We need the cross shaft that swings the robot's front body and carries its front wheels. Measure x from the robot's middle.

Two bearings, 20 mm bore and 12 mm wide, hold it in the hull, with their inner faces at x = ±90. Between them sit a clutch hub (pressed on, 24.97 mm bore, 8 mm keyway, x = −81 to −52), a 25 mm shaft seal at −48.5 to −41.5 and an angle sensor's 25 mm clamp ring at −38.5 to −20.5.

Outside, each end takes a disc hub (20 mm bore, 6 mm keyway, 107 to 141) and two wheel bearings of 20 mm bore, at 146 to 158 and 207 to 219. Spacers fill the gaps, and an end cap with an M8 screw must clamp the stack.

The clutch passes at most 110 N m, possibly all into one disc. A wheel adds 490 N at x = 210. Ten a year, in dry dust.

One through shaft keeps both discs at the same angle. It is 25 mm thick for the 180 mm between the hull bearings and 20 mm outside, so the steps at ±90 are the bearings' shoulders.

The weakest place is the inner end of a disc keyseat, at x = 110. The seat is 3.5 mm deep and leaves a 16.5 mm circle. There 490 N × 100 mm gives 111 MPa bending, and 110 N m gives 125 MPa shear, about 240 MPa combined. Pre-hardened 42CrMo4 carries that with room for belt pull.

The three keyseats are 28 mm long and lie in one line, so they are milled in one setting. The shaft is turned end for end, then ground between centres to 0.01 mm under nominal where bearings, hubs and seal sit.

At 437 mm it ends 0.5 mm short of each outer bearing's face. The caps therefore clamp the stack and not the shaft. Each end has an M8 thread 16 mm deep.

The part in CadQuery (millimetres):

```python
"""Pitch shaft, drawn along z from the end at the brief's x = -218.5, so z is that x + 218.5.
The program's own x points to the keyseats."""

import cadquery as cq

EDGE = 0.5  # lead-in chamfer on turned edges
SEAT = 0.01  # play of a shaft in its bearings and disc hubs, taken off the shaft
PRESS = 0.02  # the clutch hub's bore is so much under the shaft
PITCH = {2: 0.4, 3: 0.5, 4: 0.7, 5: 0.8, 6: 1, 8: 1.25, 16: 1.5}  # metric threads
KEYS = {4: (4, 2.5, 1.8), 5: (5, 3, 2.3), 6: (6, 3.5, 2.8), 8: (7, 4, 3.3)}  # DIN 6885 by width: height, depth in shaft and hub
WORM_X = -71
WORM_WHEEL_W, WORM_WHEEL_BORE = 26, 40
CLUTCH_W = 20
CLUTCH_SEAT = 38
CLUTCH_KEY_L = 28
CLUTCH_LAND, CLUTCH_FLANGE = (WORM_WHEEL_BORE - 0.1, (WORM_WHEEL_W - CLUTCH_W) / 2 + 0.1), (46, 2.4)
CLUTCH_HUB = dict(outside=[(CLUTCH_SEAT, CLUTCH_W), CLUTCH_LAND, CLUTCH_FLANGE, (36, 3.5)], inside=[(25 - SEAT - PRESS, 29)])
SHOULDER_X = 90
SHAFT_END_X = 218.5
PITCH_SHAFT = dict(outside=[(20 - SEAT, SHAFT_END_X - SHOULDER_X), (25 - SEAT, 2 * SHOULDER_X), (20 - SEAT, SHAFT_END_X - SHOULDER_X)])
DISC_KEY_X, DISC_KEY_L = 124, 28
X = cq.Vector(1, 0, 0)
Z = cq.Vector(0, 0, 1)
FLIP = cq.Location((0, 0, 0), (1, 0, 0), 180)


def length_of(profile):
    return sum(length for _, length in profile["outside"])


def stepped(steps, sign=1, edge=EDGE):
    """(radius, z) along a stepped shaft (sign 1) or bore (sign -1), with every proud corner chamfered."""
    points, z = [], 0
    for k, (d, length) in enumerate(steps):
        low, high = (not 0 <= n < len(steps) or sign * (d - steps[n][0]) > 3 * edge for n in (k - 1, k + 1))
        r, small = d / 2, d / 2 - sign * edge
        points += [(small, z), (r, z + edge)] if low else [(r, z)]
        z += length
        points += [(r, z - edge), (small, z)] if high else [(r, z)]
    return points


def half_section(outside, inside=(), edge=EDGE):
    skin = stepped(outside, 1, edge)
    core = stepped(inside, -1, edge) if inside else [(0, 0), (0, skin[-1][1])]
    return cq.Workplane("XZ").polyline([*skin, *reversed(core)]).close()


def tapped(body, places, d, depth):
    """Blind tapped holes: the thread, and three pitches of core hole with the drill's point below it."""
    core, deep = (d - PITCH[d]) / 2, depth + 3 * PITCH[d]
    hole = (
        cq.Workplane("XZ")
        .polyline([(0, 0), (d / 2, 0), (d / 2, -depth), (core, -depth), (core, -deep), (0, -deep - 0.6 * core)])
        .close()
        .revolve(360, (0, 0), (0, 1))
    )
    for place in places:
        body = body.cut(hole.val().moved(place))
    return body


def key_place(shaft, width, z):
    """The floor of a DIN 6885 keyseat on the +x side of a shaft."""
    return cq.Plane(cq.Vector(shaft / 2 - KEYS[width][1], 0, z), Z, X)


def keyseat(shaft, width, z, length):
    return cq.Workplane(key_place(shaft, width, z)).slot2D(length, width).extrude(width)


both = lambda x: (x, -x)
CLUTCH_X = WORM_X - CLUTCH_W / 2
PITCH_KEYSEATS = [(25, 8, SHAFT_END_X + CLUTCH_X + length_of(CLUTCH_HUB) / 2, CLUTCH_KEY_L)] + [(20, 6, SHAFT_END_X + x, DISC_KEY_L) for x in both(DISC_KEY_X)]

shaft = half_section(**PITCH_SHAFT).revolve(360, (0, 0), (0, 1))
for seat in PITCH_KEYSEATS:
    shaft = shaft.cut(keyseat(*seat))
shaft = tapped(shaft, [FLIP, cq.Location((0, 0, 2 * SHAFT_END_X))], 8, 16)

result = shaft
```
